This part joins a six-axis arm to its pedestal. Take z = 0 at the pedestal's top face and angles from the vehicle's long axis.

**Below:** the pedestal's face is 218 mm across, with a 130 mm register bore, M8 threads on a 180 mm circle at 45°, 135° and so on, and a 6 mm dowel standing 8 mm proud at 0°, radius 90.

**Above:** the first joint's output is a 136 mm spigot, 16 mm long, whose end rests at z = 46. It has twelve radial M5 threads 7.5 mm above that end, from 15° on, and a 3 mm pin at 0°, 11.5 mm above the end, which stands out 4 mm. Its screw heads hang below, out to radius 55. The turning housing starts at z = 62. A 3 mm thick rubber band will cover the radial screws.

The arm's harness passes through the middle. Loads: 430 N m tilting, 200 N m twist. 150 a year.

Everything here is round except the bolts, so I turn it from 6061 and mill only the bolt pockets and the pin's notch. A casting pattern would save little at 150 a year.

A spigot 4 mm long centres it in the pedestal. The 214 mm base tapers in a cone to the upper collar, which is 149 mm outside and 136 mm inside. The collar is 15 mm tall, so it ends 1 mm below the turning housing. Twelve countersunk holes take the radial screws below the band, and a notch takes the pin.

The 120 mm bore leaves a ledge under the spigot and clears the hanging screw heads by 5 mm.

Four pockets, 24 mm wide and open outward, let a key reach the M8 screws on 7 mm thick pads. In tilting, the two far bolts each carry about 430 / (2 x 0.17) = 1.3 kN, which is light for M8. The dowel's hole is blind, so the dowel cannot work its way out.

The part in CadQuery (millimetres):

```python
"""Foot."""

import cadquery as cq

CLEAR = {3: 3.4, 4: 4.5, 5: 5.5, 6: 6.6, 8: 9.0, 10: 11.0}
SINK = 2.24  # ISO 10642 head over thread
LEAD_IN = 0.5
SPIGOT_PLAY = 0.05  # play of a large spigot, off the spigot
PIN = 3
PIN_SLOT = 3.05
PIN_INSET = 3.5
J2_Z = 1237
JOINT_GAP = 1
HEAD_DIP = 0.3


class Collar:
    """The socket that takes a spigot: radial countersunk screws hold it, and a band hides them."""

    def __init__(self, seat, bore, length, screw, screws):
        self.seat = seat
        self.bore = bore
        self.length = length
        self.screw = screw
        self.screws = screws


LARGE_COLLAR = Collar(seat=149, bore=136, length=16, screw=5, screws=12)
BARREL, BRANCH_Z = 152, 92
FOOT_Z, FOOT_D, FOOT_RIM, FOOT_BORE, FOOT_PCD, FOOT_PAD, FOOT_POCKET = 1083, 214, 4, 120, 180, 7, 24
FOOT_H = J2_Z - BRANCH_Z - LARGE_COLLAR.length - FOOT_Z
FOOT_SPIGOT, FOOT_SPIGOT_L, DOWEL, DOWEL_L = 130, 4, 6, 16
DOWEL_ROOM = (DOWEL + 0.1, DOWEL_L / 2 + 1)  # the blind hole that shuts a dowel's free end in


def countersunk(r, z, m, depth, above=1):
    """A radial screw hole along x, its head flush at radius r."""
    hole, head = CLEAR[m] / 2, SINK * m / 2
    return (
        cq.Workplane("XZ", origin=(0, 0, z))
        .polyline([
            (r - depth, 0),
            (r - depth, hole),
            (r - head + hole, hole),
            (r + above, head + above),
            (r + above, 0),
        ])
        .close()
        .revolve(360, (0, 0), (1, 0))
    )


def pin_slot(c, z):
    """The notch in a collar's tip that takes the spigot's pin; the band covers it."""
    bottom = z + c.length - JOINT_GAP - PIN_INSET - PIN
    return (
        cq.Workplane("XY", origin=((c.bore + c.seat) / 4, 0, bottom))
        .rect((c.seat - c.bore) / 2 + 2, PIN_SLOT)
        .extrude(c.length)
    )


def socket_profile(c, z):
    """Corners of a turned collar on the shoulder z, from outside to inside."""
    tip = z + c.length - JOINT_GAP
    return [(c.seat / 2, z), (c.seat / 2, tip), (c.bore / 2 + LEAD_IN, tip), (c.bore / 2, tip - LEAD_IN), (c.bore / 2, z)]


def foot_profile():
    spigot = (FOOT_SPIGOT - SPIGOT_PLAY) / 2
    return [(FOOT_BORE / 2, -FOOT_SPIGOT_L), (spigot - LEAD_IN, -FOOT_SPIGOT_L), (spigot, LEAD_IN - FOOT_SPIGOT_L),
            (spigot, 0), (FOOT_D / 2, 0), (FOOT_D / 2, FOOT_RIM),
            (BARREL / 2 + 1, FOOT_H), *socket_profile(LARGE_COLLAR, FOOT_H), (FOOT_BORE / 2, FOOT_H)]


foot = cq.Workplane("XZ").polyline(foot_profile()).close().revolve(360, (0, 0), (0, 1))

pockets = (
    cq.Workplane("XY", origin=(0, 0, FOOT_PAD))
    .polarArray(FOOT_PCD / 2 + FOOT_POCKET / 2, 45, 360, 4)
    .slot2D(2 * FOOT_POCKET, FOOT_POCKET)
    .extrude(FOOT_H)
)
bolts = (
    cq.Workplane("XY")
    .polarArray(FOOT_PCD / 2, 45, 360, 4)
    .circle(CLEAR[8] / 2)
    .extrude(FOOT_PAD)
)
dowel = (
    cq.Workplane("XY")
    .center(FOOT_PCD / 2, 0)
    .circle(DOWEL_ROOM[0] / 2)
    .extrude(DOWEL_ROOM[1])
)
foot = foot.cut(pockets).cut(bolts).cut(dowel)

screw = countersunk(
    LARGE_COLLAR.seat / 2 - HEAD_DIP,
    FOOT_H + LARGE_COLLAR.length / 2 - JOINT_GAP / 2,
    LARGE_COLLAR.screw,
    (LARGE_COLLAR.seat - LARGE_COLLAR.bore) / 2 + 1,
)
for k in range(LARGE_COLLAR.screws):
    foot = foot.cut(screw.rotate((0, 0, 0), (0, 0, 1), 360 * (k + 0.5) / LARGE_COLLAR.screws))

result = foot.cut(pin_slot(LARGE_COLLAR, FOOT_H))
```
